The gripper of a robot arm rolls about the hand's long axis. This part closes the bottom of the hand's case and holds the lower roll bearing. Heights are from its underside; the roll axis is the origin.

- Case: inside 64 mm wide, from 32 mm in front of the axis to 92 mm behind it, with corner radii of 2 mm.
- Bearing: 52 mm outside, 7 wide, flush with the underside. A turning spacer of 44 mm diameter stands above it.
- Roll gear: 58 mm over its teeth, from 13 to 23 mm height.
- Pinion: 44 mm behind the axis at the same height, 34 mm over its teeth, with an 18 mm hub reaching down to 6 mm.
- A bulkhead lies on top, at 24 mm, with M4 screws 24 mm to each side, 45 and 68 mm behind the axis.
- Bearing load: about 500 N sideways.
- 100 a year.

Bearing and gears need one solid piece that fills the case's end, so I mill a block of 6061, 63.9 × 123.9 × 24 mm. It slides into the case with 0.05 mm all round, and the case's walls steady it.

From below comes the bearing's seat, 51.98 mm and 7 mm deep, a light press fit; 500 N on 52 × 7 mm is only 1.4 MPa. A 4 mm land with a 48 mm hole stops the outer ring and clears the spacer by 2 mm.

From above, two overlapping pockets of 60 and 37 mm take the gear and pinion, with 1 and 1.5 mm round their teeth. Beside the gear just under 2 mm of wall remains, backed by the case. A deeper pocket of 26 mm clears the pinion's hub and leaves a 3 mm floor. Another pocket, 34 × 21 mm, lightens the rear end.

Four M4 threads in the top hold the block to the bulkhead.

The model, in CadQuery:

```python
"""Hand base. Its underside lies at z = -104, the roll axis is z, and the front is toward +y."""

from math import ceil
import cadquery as cq


def both(size):
    return -size, size


PITCH = {3: 0.5, 4: 0.7, 5: 0.8, 6: 1, 8: 1.25}
LEAD_IN = 0.5
N7 = 0.02
CASE_X = 35
CASE_Y = (-95, 35)
CASE_Z = (-104, 20)
CASE_WALL = 3
BULKHEAD_Z = (-80, -68)
HAND_BASE_SCREWS = [(x, y) for x in both(24) for y in (-68, -45)]
ROLL_TEETH = 56
ROLL_PINION_TEETH = 32
ROLL_GEAR_Z = -91
ROLL_MOTOR_Y = -(ROLL_TEETH + ROLL_PINION_TEETH) / 2
ROLL_SEAT = 52 - N7


def oblong(us, vs, r, start, end):
    """A block with rounded upright edges, from one level to another."""
    return (
        cq.Workplane("XY", origin=(sum(us) / 2, sum(vs) / 2, start))
        .rect(us[1] - us[0], vs[1] - vs[0])
        .extrude(end - start)
        .edges("|Z")
        .fillet(r)
    )


def tapped(m, reach):
    """Blind threads for screws that reach so far in, with the tap drill's hole below them."""
    core, thread = round(m - PITCH[m] + 0.01, 1), ceil(2 * (reach + 1.5 * PITCH[m]) - 0.2) / 2
    depth = thread + 2 * PITCH[m]
    return (
        cq.Workplane("XZ")
        .polyline([
            (0, 0),
            (m / 2, 0),
            (m / 2, -thread),
            (core / 2, -thread),
            (core / 2, -depth),
            (0, -depth - 0.3 * core),
        ])
        .close()
        .revolve(360, (0, 0, 0), (0, 1, 0))
    )


def case_inside(start, end, play=0.05):
    inset = CASE_WALL + play
    return oblong(both(CASE_X - inset), (CASE_Y[0] + inset, CASE_Y[1] - inset), 2, start, end)


under, top, motor = CASE_Z[0], BULKHEAD_Z[0], (0, ROLL_MOTOR_Y)
gear_depth = top - (ROLL_GEAR_Z - 2)

base = (
    case_inside(under, top)
    .faces(">Z").workplane(origin=(0, 0, top))
    .hole(60, gear_depth)
    .faces(">Z").workplane(origin=(0, 0, top))
    .pushPoints([motor])
    .hole(37, gear_depth)
    .faces(">Z").workplane(origin=(0, 0, top))
    .pushPoints([motor])
    .hole(26, top - (under + 3))
    .cut(oblong(both(17), (-88, -67), 6, under + 3, top))
)

# A bored seat with a lead-in.
base = (
    base.faces("<Z").workplane(origin=(0, 0, under))
    .hole(ROLL_SEAT, 7)
    .faces("<Z").workplane(origin=(0, 0, under))
    .hole(48, 12)
    .faces("<Z").edges("%CIRCLE").edges(cq.selectors.RadiusNthSelector(-1))
    .chamfer(LEAD_IN)
)

screw_hole = tapped(4, 8)
for x, y in HAND_BASE_SCREWS:
    base = base.cut(screw_hole.translate((x, y, top)))

result = base
```
